A battery drawer in a driverless tug plugs itself in as it closes. Its fixed connector floats on four rubber buffers, and your part joins these to the 3 mm side wall of the welded body.

Take the connector's axis as datum. The buffers are 10 mm in diameter and stand at ±19 mm lengthwise and ±8 mm in height. Each has an M4 stud 6 mm long. Their feet may stand up to 12 mm off the wall. The wall's outside is a painted face that must stay whole: no holes, no screw heads. The closing drawer pushes along the axis with about 60 N. The part is coated together with the body. 300 a year.

The studs need 6 mm of thread and the wall offers 3 mm and may not be drilled, so the thread needs its own block. I take 8 mm S235 plate: the studs stop 2 mm short of the wall, and its outside stays untouched.

The block is 58 × 28 mm. The buffers' feet reach 24 mm lengthwise and 13 mm in height from the axis, so they sit wholly on it, and 5 mm is left beyond them at each end. It is welded there only, away from the threads. The 60 N push presses it flat against the wall and hardly loads the welds.

It is laser cut and gets four M4 threads, with no bends.

The model, in FreeCAD:

```python
"""Socket ledge. It lies flat on the right wall, and is welded at its two ends."""

import FreeCAD as App
import Part
from FreeCAD import Vector


def grid(xs, ys):
    return [(x, y) for x in xs for y in ys]


def corners(x, y):
    return grid((-x, x), (-y, y))


dock_screws = corners(19, 8)
dock_pad = (58, 28, 8)


def holes(shape, points, d, depth):
    drills = [Part.makeCylinder(d / 2, depth + 2, Vector(x, y, -1)) for x, y in points]
    return shape.cut(drills)


length, width, height = dock_pad
ledge = Part.makeBox(length, width, height, Vector(-length / 2, -width / 2, 0))
ledge = holes(ledge, dock_screws, 4, height)

result = ledge
Part.show(result)
```
